We need the inner plate of the chain bay on each side of a pallet shuttle's frame, 200 a year. Measure y from its middle, and z from the cross aisle's rails while the shuttle stands on them.

It stands between two end walls with faces at y ±369, on a floor at z 38, and sets the walls' distance within 0.05 mm. Each wall corner brings 4.2 kN. The bay is 44 mm wide. Four wheel axles end in this plate, in 25 × 47 × 12 bearings at y ±130.4 and ±319.6, z 89.5; each loads it with up to 2.9 kN, and the outer rings must slide in. A drive shaft runs straight across the shuttle at y −225, z 79.6, and has the same bearing in the plate on each side, held fast. Spacers to the outer plate, 32 mm across, have 18 mm spigots, 4 long and tapped M10, at y ±68, z 77 and y ±318, z 146. In line with the middle of the plate's thickness, each wall has holes for M8 screws at z 50, 104 and 127, and the floor for M5 at y ±60, ±185 and ±280. Cables cross near the middle. Dry hall, mass matters.

Six bearing seats in line with an outer plate decide the process: the outline is laser-cut from 15 mm aluminium 6061-T6, then all seats are bored and both ends milled in one set-up. That also holds the 738 mm between the walls.

Each seat is 12 deep and leaves a 3 mm shoulder, bored 41 so that it touches only the outer ring. The axle seats are 47 for a sliding fit. The shaft's are 46.965, a press fit, and there is one at both y 225 and −225, so the same plate, turned round with its seats outward, serves either side.

The top edge lies at z 150, which would cut into the outer spacers' footing, so two ears rise to 164 there. Three M8 threads in each end take the walls, and M5 threads below take the floor. The 96 × 82 window in the middle passes the cables, and four smaller ones save mass.

The model, in FreeCAD:

```python
"""Partition. X is the brief's y and Y its z; the bay side is the face at Z = 15."""

import math
import FreeCAD as App
import Part
from FreeCAD import Vector

HEIGHT = 178
DECK_TOP = 205
LANE_WHEEL_D = 125
LEAD_IN = 0.5
BEARING_D = 47
BEARING_W = 12
SHOULDER_D = 41
BEARING_SEAT = BEARING_D - 0.035  # for the drive shaft's bearing: a press fit that lasts in warm aluminium
PLATE_T, BAY = 15, 44  # bearing plates, and the chain bay between two of them
CHAIN_PITCH = 12.7
LINKS = 30
TEETH = 15
CHAIN_RUN, CHAIN_SLACK = (LINKS - TEETH) / 2, 0.15  # pitches in a straight run; the centres are short by the slack
CENTRES = CHAIN_RUN * CHAIN_PITCH - CHAIN_SLACK
SPIGOT_D = 18
SPIGOT_L = 4


def reach(start, angle, distance=CENTRES):
    """The axle that a chain reaches from start."""
    return start[0] + distance * math.cos(math.radians(angle)), start[1] + distance * math.sin(math.radians(angle))


CROSS_BAY_Y = 449
PAIR_Y = 225
LANE_CHAINS = (174, 6)
LANE_Z = DECK_TOP - HEIGHT + LANE_WHEEL_D / 2
LANE_SHAFT = (-PAIR_Y, LANE_Z - reach((0, 0), LANE_CHAINS[0])[1])
LANE_WHEELS = [side * reach(LANE_SHAFT, a)[0] for side in (1, -1) for a in LANE_CHAINS]
LANE_PILLARS = [(-318, 146), (-68, 77), (68, 77), (318, 146)]
GUIDE_ROOM = 28
FRAME_LOW = 38
WALL_T = 15
INNER_PLATE_Y = CROSS_BAY_Y - BAY / 2 - PLATE_T
WALL_OUT = INNER_PLATE_Y - GUIDE_ROOM
WALL_IN = WALL_OUT - WALL_T
PARTITION_TOP, PARTITION_EAR, PARTITION_SCREWS_Z = 150, (300, 164), (50, 104, 127)  # the ears carry the outer pillars
FLOOR_SIDE_Y = (-280, -185, -60, 60, 185, 280)
PITCH = {3: 0.5, 4: 0.7, 5: 0.8, 6: 1, 8: 1.25, 10: 1.5}
CLEAR = {3: 3.4, 4: 4.5, 5: 5.5, 6: 6.6, 8: 9, 10: 11}


def both(points):
    """Points and their mirror images across x = 0."""
    return sorted({(side * p[0], *p[1:]) for p in points for side in (-1, 1)})


def on(z, points, way=1):
    """Places on the face at height z, which looks up or down."""
    return [(Vector(*p, z), Vector(0, 0, way)) for p in points]


def facing(way, points):
    """Places on a face that looks along way."""
    return [(Vector(*p), Vector(*way)) for p in points]


def drill(part, places, d, depth=20):
    return part.cut([Part.makeCylinder(d / 2, depth, p, way * -1) for p, way in places])


def seat(part, places, d, depth):
    """A bore with a lead-in at its mouth."""
    part = drill(part, places, d, depth)
    return part.cut([Part.makeCone(d / 2 + LEAD_IN, d / 2, LEAD_IN, p, way * -1) for p, way in places])


def countersink(part, places, m, depth=20):
    """For an ISO 10642 screw."""
    part = drill(part, places, CLEAR[m], depth)
    return part.cut([Part.makeCone(1.12 * m, m / 2, 0.62 * m, p, way * -1) for p, way in places])


def tap(part, places, m, depth):
    """A blind thread, drilled three pitches deeper."""
    part = drill(part, places, m, depth)
    return drill(part, places, m - PITCH[m], depth + 3 * PITCH[m])


def outline(points):
    """The face of a polygon."""
    corners = [Vector(x, y, 0) for x, y in points]
    return Part.Face(Part.makePolygon(corners + corners[:1]))


def symmetric(half):
    return [*half, *[(-x, y) for x, y in reversed(half)]]


def window(part, x0, x1, y0, y1, r=8):
    box = Part.makeBox(abs(x1 - x0), y1 - y0, PLATE_T, Vector(min(x0, x1), y0, 0))
    upright = [e for e in box.Edges if e.BoundBox.ZLength > PLATE_T / 2]
    return part.cut(box.makeFillet(r, upright))


def bearing_seats(part, points, d):
    """Seats for 6005 bearings in a plate's bay side; each shoulder touches the outer ring only."""
    part = drill(part, on(PLATE_T, points), SHOULDER_D)
    return seat(part, on(PLATE_T, points), d, BEARING_W)


def pillar_seats(part, points, spigot=SPIGOT_D, m=10):
    part = seat(part, on(PLATE_T, points), spigot, SPIGOT_L + 0.5)
    return countersink(part, on(0, points, -1), m)


LANE_SEATS = [(y, LANE_Z) for y in LANE_WHEELS]

ear, top = PARTITION_EAR
profile = outline(symmetric([(WALL_IN, FRAME_LOW), (WALL_IN, top), (ear, top), (ear - top + PARTITION_TOP, PARTITION_TOP)]))
plate = profile.extrude(Vector(0, 0, PLATE_T))
plate = window(plate, -48, 48, 54, 136)
for side in (-1, 1):
    plate = window(plate, side * 60, side * 100, 102, 136)
    plate = window(plate, side * 162, side * 288, 115, 136)
plate = bearing_seats(plate, LANE_SEATS, BEARING_D)
plate = bearing_seats(plate, both([LANE_SHAFT]), BEARING_SEAT)
plate = pillar_seats(plate, LANE_PILLARS)
for side in (-1, 1):
    plate = tap(plate, facing((side, 0, 0), [(side * WALL_IN, z, PLATE_T / 2) for z in PARTITION_SCREWS_Z]), 8, 18)
plate = tap(plate, facing((0, -1, 0), [(y, FRAME_LOW, PLATE_T / 2) for y in FLOOR_SIDE_Y]), 5, 10)

result = plate.removeSplitter()
Part.show(result)
```
